- The single door of a child's cabinet whose body is 500 mm wide and 1,000 high. It must stop 3 mm inside the body's sides and 2 mm inside top and bottom, to line up with its neighbours.
- Two concealed hinges carry it. Measured from the hinge edge and mid-height, their cups are 35 mm across and 11.5 deep, centred 21.5 mm in and 240 mm up and down. Each has two 3.5 mm screws, 27.5 mm in and 24 mm either side of the cup's centre, going 13 mm into the door.
- Children open it by hand, but nothing may stand out from the front.
- Families may turn it over and hang it on the other side.
- It's wiped clean, indoors. We need 1,500 a year.

With no handle allowed, the grip has to be cut into the door. I rout a channel along the top edge: the front is cut back 14 mm, and behind it an 8 mm slot goes 6 mm further down, so fingertips hook behind the front. A 5 mm lip on each side of the slot makes the door 18 mm thick. The bottom edge gets the same channel, which becomes the grip when the door is turned over.

The door is 494 x 996 mm, in MDF, which routs cleanly and takes paint on cut edges. The channels run out at both sides, so a disc cutter can pass straight through.

From the back come the cup bores, 12.5 mm deep with 5.5 mm left in front, and the 2.5 mm screw pilots, 13.5 mm deep. The edges of both faces have a 1 mm chamfer. A groove 3 mm wide and 4 deep crosses the face at mid-height.

The model, in CadQuery:

```python
"""Door. Back face on z = 0, hinge edge on x = 0."""

import cadquery as cq

WIDTH = 500
HEIGHT = 1000
SCREW_L = 15
SCREW_UP = 2
SCREW_PILOT = 2.5
SIDE_REVEAL, END_REVEAL, DOOR_T, DOOR_EDGE = 3, 2, 18, 1
DOOR_W = WIDTH - 2 * SIDE_REVEAL
DOOR_H = HEIGHT - 2 * END_REVEAL
PULL_LIP, PULL_DROP, PULL_DEEP, PULL_BEVEL = 5, 14, 20, 2
REED_W, REED_DEEP = 3, 4  # groove across the middle of the face
HINGE_Z = (260, HEIGHT - 260)
CUP_D = 35
CUP_BORE_DEEP = 12.5
CUP_X = 21.5
CUP_SCREWS = [(6, -24), (6, 24)]
PILOT_DEEP = SCREW_L - SCREW_UP + 0.5
CUP_AT = [(CUP_X, z - HEIGHT / 2) for z in HINGE_Z]
CUP_SCREW_AT = [(x + dx, y + dy) for x, y in CUP_AT for dx, dy in CUP_SCREWS]
DOOR_HOLES = [("screw pilots", SCREW_PILOT, PILOT_DEEP, CUP_SCREW_AT), ("cup bores", CUP_D, CUP_BORE_DEEP, CUP_AT)]

end, lip = DOOR_H / 2, PULL_LIP - DOOR_T
channel = (  # finger channels
    cq.Workplane("YZ")
    .polyline([(end, -PULL_LIP), (end - PULL_DEEP, -PULL_LIP), (end - PULL_DEEP, lip), (end - PULL_DROP - PULL_BEVEL, lip),
               (end - PULL_DROP, lip - PULL_BEVEL), (end - PULL_DROP, -DOOR_T), (end, -DOOR_T)])
    .close()
    .extrude(DOOR_W)
)
reed = (
    cq.Workplane("XY", origin=(DOOR_W / 2, 0, -DOOR_T))
    .box(DOOR_W, REED_W, REED_DEEP, centered=(True, True, False))
)

door = (
    cq.Workplane("XY", origin=(0, 0, -DOOR_T))
    .box(DOOR_W, DOOR_H, DOOR_T, centered=(False, True, False))
    .cut(channel)
    .cut(channel.mirror("XZ"))
    .faces("<Z or >Z")
    .edges()
    .chamfer(DOOR_EDGE)
    .cut(reed)
)
for _, d, deep, places in DOOR_HOLES:
    door = door.faces(">Z").workplane(origin=(0, 0, 0)).pushPoints(places).hole(d, deep)

result = door
```
